This lever turns an actuator's push into the lift of a sweeper's brush arm. It is fixed on a cross shaft. One in three takes the actuator itself; the others are turned by the shaft.
- Datum: the axis of the shaft, 25 mm thick; forward and up are as the vehicle stands.
- The actuator's 8 mm bolt is 110 mm above the datum. Its fork is 20 mm wide, with a slot 8.6 mm wide and 25 mm deep from the bolt.
- A 16 mm pin stands out sideways, 110 mm ahead of the datum and 23 mm below it. The brush arm only lies on it, up to 126 mm from the lever.
- The actuator gives 750 N, at most 1,000 N. With both arms of a pair lifted, each pin takes at most 500 N; if one arm jams, its pin can take 1,000 N.
- Outdoor use, splashed from below. We need 600 a year.

The pin decides the thickness. Its load sits 126 mm out to the side, so 500 N twists the lever with 63 N·m. In 8 mm plate that is about 105 MPa of shear near the pin. In 5 mm it would be about 250 MPa, more than S355 bears. A jammed arm doubles it to S355's limit: to be tested. The 8 mm plate also fits the fork's 8.6 mm slot.

Each arm's outline is drawn tight round two circles: radius 22 mm at the shaft, and 16 mm at the pin or 11 mm at the actuator's bolt. That widens each arm toward the shaft, where bending is greatest: 110 N·m gives about 53 MPa across the shaft's hole.

It is laser-cut from S355 and tumbled. Shaft and pin pass through holes 0.3 mm larger and are welded. The bolt's hole is drilled to 8.2 mm, because the fork turns there.

CAD program (CadQuery, mm):

```python
"""Lifter, drawn lying flat: the shaft's axis is z, -x is forward and +y is up."""

from math import acos, atan2, cos, hypot, sin
import cadquery as cq

WELD_GAP = 0.3  # round a bar or tube that is welded into a hole
SHAFT_D = 25
ARM = 30
LIFT_PIN_D = 16
LIFT_PIN_AHEAD = 110
LIFT_PIN_AT = (-LIFT_PIN_AHEAD, -(ARM + LIFT_PIN_D) / 2)
LEVER_T = 8
LEVER_HUB = 22
EYE_R = 110
ANCHOR_EYE = 11
CLEVIS_HOLE = 8.2


def belted(circles):
    """The outline drawn tight round circles (x, y, radius), which are listed anticlockwise."""
    runs = []
    for (x0, y0, r0), (x1, y1, r1) in zip(circles, circles[1:] + circles[:1]):
        a = atan2(y1 - y0, x1 - x0) - acos((r0 - r1) / hypot(x1 - x0, y1 - y0))
        runs.append(((x0 + r0 * cos(a), y0 + r0 * sin(a)), (x1 + r1 * cos(a), y1 + r1 * sin(a))))
    outline = cq.Workplane("XY").moveTo(*runs[0][0])
    for (_, end), (following, _) in zip(runs, runs[1:] + runs[:1]):
        outline = outline.lineTo(*end).tangentArcPoint(following, relative=False)
    return outline.close()


def lifter_arms(pin, eye):
    """A hub on the cross shaft, with an arm to the lift pin and one to the actuator's eye."""
    pin_arm, eye_arm = [
        belted([(0, 0, LEVER_HUB), (*end, radius)]).extrude(LEVER_T)
        for end, radius in ((pin, LIFT_PIN_D), (eye, ANCHOR_EYE))
    ]
    return (
        pin_arm.union(eye_arm)
        .faces(">Z")
        .workplane(origin=(0, 0, 0))
        .hole(SHAFT_D + WELD_GAP)
        .pushPoints([pin])
        .hole(LIFT_PIN_D + WELD_GAP)
        .pushPoints([eye])
        .hole(CLEVIS_HOLE)
    )


result = lifter_arms(LIFT_PIN_AT, (0, EYE_R))
```
